Please draw the piece that a levelling castor screws into, one at each corner of a measuring station's frame. The frame's tubes are 40 mm wide, with their underside about 100 mm above the floor, and the piece is welded there.

The castor has an M12 stem with 14 mm of thread above its Ø50 shoulder. Its axis lies 30 mm in from the frame's outer side; that is 10 mm inward of the side tube's centre line. The end of the stem must not press on the tube.

The station with its heaviest workpiece weighs about 360 kg. On an uneven floor two castors may carry it all, so count on 2 kN each, and on sideways knocks when it is wheeled over a sill. Powder coating follows the welding. 600 a year.

The tube's own 2 mm wall can't hold an M12 thread, so the plate has to supply the depth. I make it 15 mm thick: the 14 mm stem engages fully, more than one diameter, and stops 1 mm short of the tube above.

It is 60 × 80 mm with the hole in the middle. Half of 60 is the 30 mm from the frame's outer side, so the plate's edge comes flush there, and it reaches 20 mm inward past the tube. The castor's Ø50 shoulder lies fully on it. The 80 mm run along the tube and give the weld length against sideways knocks.

S235 plate welds well and can be laser cut at this thickness. The corners have a 6 mm radius. The thread is tapped before welding and masked when the frame is coated.

CAD program (FreeCAD, mm):

```python
"""Foot plate."""

import FreeCAD as App
import Part
from FreeCAD import Vector

SINK = 0.2  # the hole's cutter starts this far above the face
FOOT_PLATE = dict(long=80, wide=60, thick=15, m=12)


def drill(shape, places, d, depth):
    for at in places:
        shape = shape.cut(Part.makeCylinder(d / 2, depth + SINK, at - Vector(0, 0, depth)))
    return shape


part = Part.makeBox(
    FOOT_PLATE["wide"],
    FOOT_PLATE["long"],
    FOOT_PLATE["thick"],
    Vector(-FOOT_PLATE["wide"] / 2, -FOOT_PLATE["long"] / 2, 0),
)
corners = [e for e in part.Edges if e.BoundBox.ZLength > FOOT_PLATE["thick"] / 2]
part = part.makeFillet(6, corners)
part = drill(part, [Vector(0, 0, FOOT_PLATE["thick"])], FOOT_PLATE["m"], FOOT_PLATE["thick"])

result = part
Part.show(result)
```
